An exoskeleton's ankle has a coil spring that lifts the toes, and this part encloses the spring's front end and gives it a seat. It goes into an M14 x 1 thread, 9 mm deep, in the front face of the ankle head; the spring is 10.5 mm across, and its end must rest 20.8 mm in front of that face. The spring pushes with up to about 200 N, thousands of times a day, and the ankle is wiped down with the rest of the robot. Plan for 100 a year, fitted and removed with an ordinary spanner.

Everything about it is round, so it is turned from 6061-T6 bar; the load is too small to need a stronger alloy. An 11 mm bore guides the spring with 0.25 mm to spare all round and ends 20.8 mm beyond the shoulder, where the spring must rest. That leaves a 2.2 mm end wall.

The shoulder seats on the ankle head, so the spring's preload is right without any setting. Below it, a 2 mm relief lets the thread run out. The wall there is only 0.8 mm, the thinnest place, but the spring's 200 N on its 30 mm² is 7 MPa. The spanner loads it far more. With a friction of 0.15, 20 N m pull it with 7.9 kN and twist it too, about 290 MPa in all, and the alloy yields at 276. So tighten the cap to 5 N m, a light pull on the spanner, which is about 70 MPa.

The body is 18 mm across, and two flats at its outer end, 15 mm apart, take the spanner.

CAD program (CadQuery, mm):

```python
"""Spring cap. Screws into the ankle head by M14 x 1; origin in its shoulder."""

import cadquery as cq

HEAD_HALF = 27
HORN_FRONT = 5
SPRING = {"wire": 1.8, "outer": 10.5, "active_coils": 14.5, "free_length": 53, "fitted_length": 46}  # 2.2 N m holds a limp foot level
SPRING_BORE, SPRING_SEAT, SPRING_SHIFT, SPRING_CAP_L = 11, 1.5, 1.7, 23

bore, floor = SPRING_BORE / 2, SPRING["fitted_length"] + HORN_FRONT - SPRING_SEAT - SPRING_SHIFT - HEAD_HALF
cap = (
    cq.Workplane("XZ")
    .polyline([(0, SPRING_CAP_L), (8, SPRING_CAP_L), (9, SPRING_CAP_L - 1), (9, 0), (6.3, 0), (6.3, -2), (7, -2),
               (7, -6.3), (6.3, -7), (bore, -7), (bore, floor), (0, floor)])
    .close()
    .revolve(360, (0, 0), (0, 1))
)
flats = (  # spanner flats
    cq.Workplane("XY", origin=(0, 0, SPRING_CAP_L - 7))
    .pushPoints([(8.25, 0), (-8.25, 0)])
    .rect(1.5, 18)
    .extrude(7)
)

result = cap.cut(flats)
```
